In a robot's parallel gripper each finger hangs on two links. A driven crank moves it; this second link only keeps it parallel.

- Pin centres 60 mm apart, both pins 4 mm in diameter and fixed in their neighbours.
- At the palm it swings in a slot 19 mm high.
- At the finger it enters a fork with an 8.2 mm gap, whose legs reach up to 9 mm back from the pin.
- The crank runs parallel to it. With the jaws shut, the crank's near edge is 8.6 mm from this link's centre line.
- Force along its length up to 2.5 kN. That is with the jaws 120 mm open, where the jaw screw's full 2.5 kN gives a grip of 500 N. At the fingertip this has a lever of 80 mm, against 16 mm between the two links: 500 × 80 / 16 = 2,500 N.
- It swings 68° a stroke, in dirt and without regular greasing.
- 120 a year.

This is a strut with a pin at each end, so the eyes decide the size. At the finger the fork allows an 8 mm tongue. With an end radius of 4.2 mm and a 5.5 mm hole, the metal beside the bushes is (8.4 − 5.5) × 8 = 23 mm², which sees 108 MPa at 2.5 kN. In a plain 4 mm hole the pin would press with 2,500 / (4 × 8) = 78 MPa. 7075-T6 has ample strength for both.

It doesn't have the wear resistance. Aluminium that turns straight on steel pins would gall and wear loose in dirt without grease. So both holes are 5.5 mm, to the bush maker's fit, and each takes two PTFE-lined steel bushes 4 × 5.5 × 3 mm, one pressed in from each side to just below the face. Their length varies by 0.25 mm either way, so a pair of 4 mm ones could stand out of the tongue and jam in the fork. The 3 mm ones carry 2,500 / (4 × 6) = 104 MPa, and such bushes bear about 140 MPa in slow movement.

At the palm the link is 18.6 mm thick and fills the slot but for 0.2 mm a side, so its two bushes sit far apart on the pin and keep the finger from tilting. The thick part stops 19.5 mm short of the finger's pin, clear of the fork's legs.

Its end radius at the palm is 5 mm, which leaves 3.6 mm to the crank with the jaws shut. It is milled from both sides, with both holes reamed in one set-up to keep them parallel.

The part in FreeCAD (millimetres):

```python
"""Guide link."""

import math
import FreeCAD as App
import Part
from FreeCAD import Vector

SLOT_HALF = 9.5
LINK = 60
BUSH_HOLE = 5.5  # each takes two PTFE-lined bushes 4 x 5.5 x 3, one from each side; ream to the bush maker's fit


def polar(radius, angle, centre):
    return Vector(centre[0] + radius * math.cos(math.radians(angle)), centre[1] + radius * math.sin(math.radians(angle)), 0)


def tangents(circles):
    """For circles (x, y, r) in anticlockwise order: the outward direction, in degrees, of the run that leaves each."""
    return [math.degrees(math.atan2(b[1] - a[1], b[0] - a[0]) - math.acos((a[2] - b[2]) / math.dist(a[:2], b[:2])))
            for a, b in zip(circles, circles[1:] + circles[:1])]


def wrap(*circles):
    """The face inside a band that is drawn tight round the circles."""
    ways, edges = tangents(circles), []
    for k, (x, y, r) in enumerate(circles):
        start, following = ways[k - 1], circles[(k + 1) % len(circles)]
        sweep = (ways[k] - start) % 360
        edges.append(Part.Arc(*[polar(r, start + sweep * t, (x, y)) for t in (0, 0.5, 1)]).toShape())
        edges.append(Part.LineSegment(polar(r, ways[k], (x, y)), polar(following[2], ways[k], following)).toShape())
    return Part.Face(Part.Wire(edges))


def pad(face, start, end):
    """Extrudes a face from one height to another."""
    return face.translated(Vector(0, 0, start)).extrude(Vector(0, 0, end - start))


def holes(points, d, start, end):
    return [Part.makeCylinder(d / 2, end - start, Vector(x, y, start)) for x, y in points]


def link_bar():
    """A link from its pivot on the body to the tongue in the finger."""
    bar = pad(wrap((0, 0, 5), (LINK, 0, 4.2)), -4, 4)
    bar = bar.fuse(pad(wrap((0, 0, 5), (LINK - 24, 0, 4.52)), 0.2 - SLOT_HALF, SLOT_HALF - 0.2)).removeSplitter()
    return bar.cut(holes([(0, 0), (LINK, 0)], BUSH_HOLE, -SLOT_HALF, SLOT_HALF)).removeSplitter()


result = link_bar()
Part.show(result)
```
